- The removable end of a small hydraulic cylinder: it guides and seals the rod, stops the piston and lets oil in.
- Datum: the cylinder's hanging pin, along the axis.
- Barrel: 10 mm outside with a shoulder at 27.5; a 9.17 mm collar 1.5 mm long; an O-ring that needs a 9.2 mm bore round it; M9 × 0.5 from 30.1 to 32.8; end at 33.3.
- Piston: its 5.8 mm nose must stop at 33.7.
- Rod: 3.47 mm, sealed by a 3.3 × 1 mm O-ring. Its eye comes as near as 44.5.
- Port: M3, for a banjo on a 4.8 mm washer; it must line up with the port at the cylinder's other end.
- 60 bar; 231 N on the piston's stop.
- Owners remove it with a spanner. Wet sand. 1,500 a year.

Taking the cylinder apart starts here, so the gland screws on and has two flats, 10 mm apart and 4 mm long, for a spanner. An aluminium thread is less likely than a stainless one to seize on the stainless barrel, and 7075 is strong enough for thin walls. It is anodised.

The 9.2 mm seat, thread and rod bore are turned in one holding, so they run true. The thread ends in a relief, and the gland therefore always reaches the barrel's shoulder. Its port flat is then milled on an arbor with the barrel's thread timing, which lines up the ports.

Outside it is 11.5 mm. The flat, 5.2 mm from the axis, leaves 0.6 mm over the seat: 6 × 4.6 / 0.6 = 46 MPa. Behind the floor, a 4.6 mm chamber links the port to the piston. The rod seal's 5.15 mm groove squeezes its ring by 16%. The gland ends at 41.5, 3 mm short of the rod eye.

The part in build123d (millimetres):

```python
"""Gland. The thread runs out in a relief, so the gland always reaches the barrel's shoulder."""

from build123d import *

LEAD = 0.3  # lead-in chamfer
RELIEF = 0.9  # groove between a thread and its shoulder
GROOVE_WIDE = 1.3
ROD_D = 3.5
GLAND_D, GLAND_START, GLAND_END, GLAND_FLAT, GLAND_PORT = 11.5, 27.5, 41.5, 5.2, 36
GLAND_AF, GLAND_SPANNER = 10, 4  # two flats for a spanner
GLAND_THREAD, GLAND_FLOOR, CHAMBER_D, CHAMBER_END = 9, 33.7, 4.6, 37.8
GLAND_SEAT_D, GLAND_MOUTH = 9.2, (9.7, 0.6)  # it takes the barrel's collar and seal; diameter and length of its lead-in
ROD_SEAL_AT = 39.3
ROD_GROOVE_D = 5.15
BARREL_COLLAR = 1.5
END_GROOVE = 1.1
PORT_D = 3
HANGING = (Align.CENTER, Align.CENTER, Align.MAX)


def half_section(points):
    """The half section of a turned piece, from (diameter, z) points."""
    with BuildSketch(Plane.XZ) as sketch:
        with BuildLine():
            Polyline([(d / 2, z) for d, z in points], close=True)
        make_face()
    return sketch.sketch


def facing(point, way):
    return Plane(origin=point, z_dir=way).location


COLLAR_END = GLAND_START + BARREL_COLLAR
THREAD_START, THREAD_END = COLLAR_END + END_GROOVE, GLAND_FLOOR - RELIEF

mouth_d, mouth = GLAND_MOUTH
with BuildPart() as gland:
    revolve(half_section([(mouth_d, GLAND_START), (GLAND_D, GLAND_START), (GLAND_D, GLAND_END - LEAD), (GLAND_D - 2 * LEAD, GLAND_END),
                          (ROD_D + 2 * LEAD, GLAND_END), (ROD_D, GLAND_END - LEAD), (ROD_D, CHAMBER_END), (CHAMBER_D, CHAMBER_END),
                          (CHAMBER_D, GLAND_FLOOR), (GLAND_SEAT_D, GLAND_FLOOR), (GLAND_SEAT_D, THREAD_END), (GLAND_THREAD, THREAD_END),
                          (GLAND_THREAD, THREAD_START), (GLAND_SEAT_D, THREAD_START), (GLAND_SEAT_D, GLAND_START + mouth)]), Axis.Z)
    with Locations((0, 0, ROD_SEAL_AT)):
        Cylinder(ROD_GROOVE_D / 2, GROOVE_WIDE, mode=Mode.SUBTRACT)
    split(bisect_by=Plane.YZ.offset(GLAND_FLAT), keep=Keep.BOTTOM)
    with Locations((0, 0, GLAND_END)):
        with GridLocations(0, GLAND_AF + GLAND_D, 1, 2):
            Box(GLAND_D, GLAND_D, GLAND_SPANNER, align=HANGING, mode=Mode.SUBTRACT)
    with Locations(facing((GLAND_FLAT, 0, GLAND_PORT), (1, 0, 0))):
        Cylinder(PORT_D / 2, GLAND_FLAT, align=HANGING, mode=Mode.SUBTRACT)

result = gland.part
```
